Close one end of a welded sheet-metal control cabinet and give the main switch a place in it. Measured from the back lower corner, the cabinet's section is 280 mm deep and 600 mm high. Its front upper corner is cut by a slope that starts 48 mm below the top and ends 80 mm behind the front. The underside hangs 200 mm above the floor.

The switch has a 22 mm neck, four M4 screws on a 48 mm square, and a body 64 mm square and 70 mm deep inside. Its handle must be at least 600 mm above the floor. Keep the body 40 mm clear of the front, where the door seals. The door, about 10 kg and 960 mm wide, hangs on two hinges welded at the front edge, 340 mm apart. Inside that edge stands a jamb, a strip 35 mm wide and 2 mm thick, which joins the body's sill to the roof's front lip and is welded to this panel. 60 a year, in a dusty hall.

This is a flat panel whose outline is the cabinet's own section, so it covers the ends of the folded body and roof and can be welded all round against dust. I laser-cut it from 2 mm DC01, a sheet that welds and paints well.

The door's weight acts about 480 mm from the hinges, which is 48 N m, or a pull of 140 N at each hinge. Along a welded edge, 2 mm takes that.

The switch is 190 mm from the back and 466 mm up, so its handle is 666 mm above the floor, over the 600 asked. Its body ends 58 mm short of the front. A 22.5 mm hole passes the neck, and four 4.5 mm holes on the 48 mm square take the screws. All are cut with the outline, so no later drilling is needed. The lower and front corners are rounded by 4 mm, the outside radius of the folds in body and roof, so the panel lies flush with them.

The model, in FreeCAD:

```python
"""Switch side, drawn flat: x runs from back to front, y is the height above the floor, and z points out of the cabinet.

The cabinet's back lower corner lies at x = 2700, y = 200.
"""

import math
import FreeCAD as App
import Part
from FreeCAD import Vector

CAB_X = (2700, 2980)
CAB_Z = (200, 800)
CAB_T = 2
CAB_BEVEL = (80, 48)
SWITCH_AT = (2890, 666)


def square(pitch, centre=(0, 0)):
    return [(centre[0] + a * pitch / 2, centre[1] + b * pitch / 2) for a in (-1, 1) for b in (-1, 1)]


def outline(*corners):
    """A face through corners (x, y, radius), all of them rounded."""
    points, ends, edges = [Vector(x, y, 0) for x, y, r in corners], [], []
    for k, (x, y, r) in enumerate(corners):
        p = points[k]
        a = (points[k - 1] - p).normalize()
        b = (points[(k + 1) % len(points)] - p).normalize()
        half = a.getAngle(b) / 2
        back = r / math.tan(half)
        ends.append((p + a * back, p + (a + b).normalize() * (r / math.sin(half) - r), p + b * back))
    for (start, middle, end), after in zip(ends, ends[1:] + ends[:1]):
        edges.append(Part.Arc(start, middle, end).toShape())
        edges.append(Part.LineSegment(end, after[0]).toShape())
    return Part.Face(Part.Wire(edges))


CAB_TOP = [(CAB_X[1], CAB_Z[1] - CAB_BEVEL[1]), (CAB_X[1] - CAB_BEVEL[0], CAB_Z[1])]


def cabinet_side(*drilled):
    face = outline((CAB_X[0], CAB_Z[0], 4), (CAB_X[1], CAB_Z[0], 4), *[(*p, 4) for p in CAB_TOP], (CAB_X[0], CAB_Z[1], 1))
    side = face.extrude(Vector(0, 0, CAB_T))
    holes = [Part.makeCylinder(d / 2, CAB_T + 2, Vector(x, y, -1)) for points, d in drilled for x, y in points]
    return side.cut(holes)


result = cabinet_side(([SWITCH_AT], 22.5), (square(48, SWITCH_AT), 4.5))
Part.show(result)
```
